On top of a welding machine's column sits a small circuit board with backup cells, which needs a lid against spatter, dust and knocks. From the board's centre, the board reaches 50 mm along the column's top and 45 mm across it. Two cable glands stand 88 mm along, 20 mm wide and 28 mm high, and their cables loop up to 56 mm above the column. Lifting eyes with 30 mm collars stand 168 mm along, at both ends, and must stay usable. The lid closes on a 2.5 mm foam seal over spacers of 1.6 mm. Someone opens it every few years to change cells. 240 a year are needed.

The lid is a box-shaped top-hat, folded from 1.5 mm DC01 sheet after laser cutting. Steel stands up to spatter and knocks, and four simple folds suit 240 a year.

Its sides are upright, about 218 mm apart inside, which clears the glands by 11 mm. It is 70 mm high inside and stands on the 1.6 mm spacers, so the cable loops have about 16 mm above them and aren't pressed into a tighter bend. At 130 mm long it covers the board with 18 mm to spare at each end, inside the plates that are welded in afterwards.

The flanges reach 136 mm from the centre, short of the lifting eyes' collars at 153 mm. They press on the foam and take four M5 screws, so changing cells is a short job. The inside bends have a 4 mm radius, and the open edges are broken by 0.3 mm.

CAD program (FreeCAD, mm):

```python
"""Hood."""

import math

import FreeCAD as App
import Part
from FreeCAD import Vector

SHEET_BREAK = 0.3
CLEAR = {3: 3.2, 5: 5.5, 6: 6.6, 8: 9, 12: 13.5, 16: 17.5, 20: 22}
SHEET_T = 1.5
HOOD_L = 130
HOOD_HALF = 110
HOOD_H = 70
HOOD_EDGE = 136
HOOD_R = 4
HOOD_SCREWS = [(x, y) for x in (-126, 126) for y in (-45, 45)]


def hat(edge, foot, top, height):
    """Mid-line of a top-hat section of sheet that stands on y = 0."""
    half = [(top, height + SHEET_T / 2), (foot, SHEET_T / 2), (edge, SHEET_T / 2)]
    return [(-x, y) for x, y in half[::-1]] + half


HOOD_LINE = hat(HOOD_EDGE, HOOD_HALF, HOOD_HALF, HOOD_H)


def sheet_face(line, radius, thickness, side):
    """Corners and radii of one face of a folded sheet: side 1 lies left of the mid-line."""
    points = [Vector(x, y, 0) for x, y in line]
    ways = [(b - a).normalize() for a, b in zip(points, points[1:])]
    pairs = list(zip(ways[:1] + ways, ways + ways[-1:]))
    mitres = [Vector(0, 0, side).cross(u + v) * (thickness / 2 / (1 + u.dot(v))) for u, v in pairs]
    radii = [radius if u.cross(v).z * side > 0 else radius + thickness for u, v in pairs[1:-1]]
    return [p + m for p, m in zip(points, mitres)], radii


def rounded(points, radii):
    """Edges of an open polyline with an arc of the given radius at each inner corner."""
    edges = []
    start = points[0]
    for before, corner, after, radius in zip(points, points[1:], points[2:], radii):
        u = (before - corner).normalize()
        v = (after - corner).normalize()
        half = u.getAngle(v) / 2
        setback = radius / math.tan(half)
        middle = corner + (u + v).normalize() * (radius / math.sin(half) - radius)
        arc_start = corner + u * setback
        arc_end = corner + v * setback
        edges.append(Part.LineSegment(start, arc_start).toShape())
        edges.append(Part.Arc(arc_start, middle, arc_end).toShape())
        start = arc_end
    edges.append(Part.LineSegment(start, points[-1]).toShape())
    return edges


def folded(line, radius, thickness):
    """Section of a sheet that is folded along its mid-line, with that inside radius."""
    (left, left_radii), (right, right_radii) = (sheet_face(line, radius, thickness, side) for side in (1, -1))
    edges = rounded(left, left_radii)
    edges.append(Part.LineSegment(left[-1], right[-1]).toShape())
    edges += rounded(right, right_radii)[::-1]
    edges.append(Part.LineSegment(right[0], left[0]).toShape())
    return Part.Face(Part.Wire(edges))


def holes(points, diameter):
    """Cutters for through holes along z in the flanges."""
    return [Part.makeCylinder(diameter / 2, SHEET_T + 2, Vector(x, y, -1)) for x, y in points]


line = HOOD_LINE
radius = HOOD_R
length = HOOD_L
screws = HOOD_SCREWS

section = folded(line, radius, SHEET_T)
section.Placement = App.Placement(Vector(0, -length / 2, 0), App.Rotation(Vector(1, 0, 0), 90))
sheet = section.extrude(Vector(0, length, 0))

rim = [
    e for e in sheet.Edges
    if abs(abs(e.CenterOfMass.y) - length / 2) < 1e-4 or abs(abs(e.CenterOfMass.x) - HOOD_EDGE) < 1e-4
]
sheet = sheet.makeChamfer(SHEET_BREAK, rim)
sheet = sheet.cut(holes(screws, CLEAR[5]))

result = sheet
Part.show(result)
```
